- Encloses an exoskeleton's joint drive against fingers, cloth and lint.
- Datum: joint axis at the mounting face; X toward the motor, Z away from the leg.
- Housing inside: round, radius 45.5, then 77 wide to X 65.5; flat top at Z 19, with bosses up to Z 42. A sensor board, 38 × 20, on the joint axis reaches Z 48. A flat tail, 5 thick, runs on to X 147: 77 wide to X 117, tapering to 34 at X 134, then 16. A leg link, at least 30 wide, lies under it.
- Motor: axis at Y 0, Z 26, from X 75.5 to 148; 30 across to X 134.5, 26 to X 139.5, then 16. Its leads rise to Z 48.
- A wound spring turns about X 44, Y 0: radius 20 up to Z 57, then a hub of radius 14.5 up to Z 59.4.
- M3 screws come from the leg side at (44, ±34), with a seat at Z 19, and at (116, −31), with a seat at Z 5.
- A cable enters at the far end near Y 26, Z 14.
- A cap turns below Z −1; stay above Z 0. Outer limit Z 90.
- Light knocks, sweat. 60 a year.

What sets the shape is one tall spring near the joint and a long motor behind it. A plain box over both would be bulky, so the cover follows them: a dome of 48.5 mm radius round the joint, a body 82 mm wide with shoulders at 44 mm, and a ridge that joins the dome to a round boss at X 103. The top is at 63.5 mm, and the inside clears the spring's hub by about 0.6 mm.

Such a shape would need a costly mould. At 60 a year I print it in PA12 with 2 mm walls and paint it.

Three 8 mm bosses stand on the given seats, tied to the side walls by ribs. Each has a 4 mm hole for a melted-in M3 insert, since threads in nylon wear. A notch 17 mm wide, open up to Z 23, lets the cable in at the far corner. The rim stops at Z 0.6, clear of the turning cap.

Both far corners are cut back to follow the tail's taper. A square corner would leave a gap up to 19 mm wide on the leg side, open to fingers, cloth and lint. Cut back, it leaves about 3 mm, which stops fingers but not lint. So soft foam tape, 5 mm thick, goes on the tail's edge along both slopes and round the corners at X 134, and a foam plug, slit for the cable, fills the notch.

The model, in FreeCAD:

```python
"""Right drive cover."""

import FreeCAD as App
import Part
from FreeCAD import Vector
from math import cos, radians, sin, tan

SIDES = (-1, 1)
TAIL_T = 5
LID_Z = 19


def polar(radius, angle):
    return radius * cos(radians(angle)), radius * sin(radians(angle))


def both(points):
    """The points and their mirror images across X."""
    return [(x, s * y) for x, y in points for s in SIDES]


COVER_SCREWS = both([(44, 34)])
COVER_TAIL_SCREW = (116, 31)
COVER_WALL, COVER_SHOULDER, COVER_EDGE_R, BOSS_X, BOSS_TOP_R, BOSS_TOP = 2, 44, 8, 103, 23, 63.5
COVER_GAP = 0.6  # between a printed cover and what it must not touch
# The far corners follow the housing's tail. Foam tape on its edge and a plug in the cable notch, both added at assembly, keep lint out
COVER_PLAN = [(10, -41), (122, -41), (138, -19), (151, -11), (151, 11), (138, 19), (122, 41), (10, 41)]
COVER_LEVELS = [(0, 48.5, 52, 33, 31), (10, 48.5, 52, 33, 31), (20, 48.5, 52, 33, 31), (31, 47.5, 52, 32.5, 31), (41, 44.5, 54, 31.5, 30.5),
                (49.5, 39, 58, 29.5, 29.5), (55.5, 32, 64, 26.5, 28), (59.5, 24, 72, 22, 26.5), (62, 15, 82, 16.5, 24)]


def block(x, y, z):
    """A box between the limits x, y and z."""
    return Part.makeBox(abs(x[1] - x[0]), abs(y[1] - y[0]), abs(z[1] - z[0]), Vector(min(x), min(y), min(z)))


def outline(points, radius=0.0):
    """A polygon with rounded corners: one radius for all, or one for each."""
    radii = radius if isinstance(radius, (list, tuple)) else [radius] * len(points)
    corners = []
    for i, (point, r) in enumerate(zip(points, radii)):
        back = (points[i - 1] - point).normalize()
        ahead = (points[(i + 1) % len(points)] - point).normalize()
        half_angle = back.getAngle(ahead) / 2
        reach = r / tan(half_angle)
        middle = point + (back + ahead).normalize() * (r / sin(half_angle) - r)
        corners.append((point + back * reach, middle, point + ahead * reach, r))
    edges = []
    for i, (start, middle, end, r) in enumerate(corners):
        if r:
            edges.append(Part.Arc(start, middle, end).toShape())
        edges.append(Part.LineSegment(end, corners[(i + 1) % len(corners)][0]).toShape())
    return Part.Face(Part.Wire(edges))


def smooth_ring(half, z):
    """A closed smooth outline through the points of its one half, which begin and end on X."""
    points = [*half, *[(x, -y) for x, y in half[-2:0:-1]]]
    curve = Part.BSplineCurve()
    curve.interpolate(Points=[Vector(x, y, z) for x, y in points], PeriodicFlag=True,
                      Parameters=[float(i) for i in range(len(points) + 1)])
    return Part.Wire([curve.toShape()])


def cover_body(wall):
    """The drive cover's outer shape, or with a wall the room inside it."""
    sections = []
    for z, dome, leave, ridge, boss in COVER_LEVELS:
        steep = min(max((z - 25) / 35, 0), 0.98)
        inward, lower = wall * (1 - steep ** 2) ** 0.5, wall * steep if z else wall
        half = [polar(dome - inward, 180 - (180 - leave) * k / 7) for k in range(8)]
        start = half[-1][0]
        half += [(start + (BOSS_X - start) * f, ridge + (boss - ridge) * g - inward) for f, g in ((0.24, 0), (0.52, 0.25), (0.79, 0.75))]
        half += [(BOSS_X + x, y) for x, y in (polar(boss - inward, a) for a in (90, 60, 30, 0))]
        sections.append(smooth_ring(half, z - lower))
    plan = outline([Vector(x, y, -wall) for x, y in COVER_PLAN], [0, 16, 3, 10, 10, 3, 16, 0])
    if wall:
        plan = plan.makeOffset2D(-wall, join=2).Faces[0]
    part = plan.extrude(Vector(0, 0, COVER_SHOULDER))
    top = COVER_SHOULDER - wall
    part = part.makeFillet(COVER_EDGE_R - wall, [e for e in part.Edges if abs(e.CenterOfMass.z - top) < 0.001 and e.CenterOfMass.x > 20])
    return part.fuse(Part.makeLoft(sections, True, False, False, 8)).removeSplitter()


def make_right_drive_cover():
    tail = (COVER_TAIL_SCREW[0], -COVER_TAIL_SCREW[1])
    dome_top = COVER_LEVELS[-1][0]
    part = cover_body(0)
    part = part.fuse(Part.makeCone(BOSS_TOP_R + 0.5, BOSS_TOP_R - 2, BOSS_TOP - dome_top, Vector(BOSS_X, 0, dome_top))).removeSplitter()
    part = part.cut(cover_body(COVER_WALL))
    part = part.cut(block((-100, 200), (-100, 100), (-10, COVER_GAP)))
    # Screw bosses with seats for M3 inserts
    for (x, y), z in [*[(at, LID_Z) for at in COVER_SCREWS], (tail, TAIL_T)]:
        post = Part.makeCylinder(4, 11, Vector(x, y, z))
        web = block((x - 3, x + 3), (y, 40 * y / abs(y)), (z, z + 11))
        part = part.fuse([post, web]).removeSplitter()
        part = part.cut(Part.makeCylinder(2, 8, Vector(x, y, z)))
    # Cable notch
    notch = outline([Vector(118, y, z) for y, z in [(19, -6), (36, -6), (36, 23), (19, 23)]], 5)
    return part.cut(notch.extrude(Vector(25, 0, 0))).removeSplitter()


result = make_right_drive_cover()
Part.show(result)
```
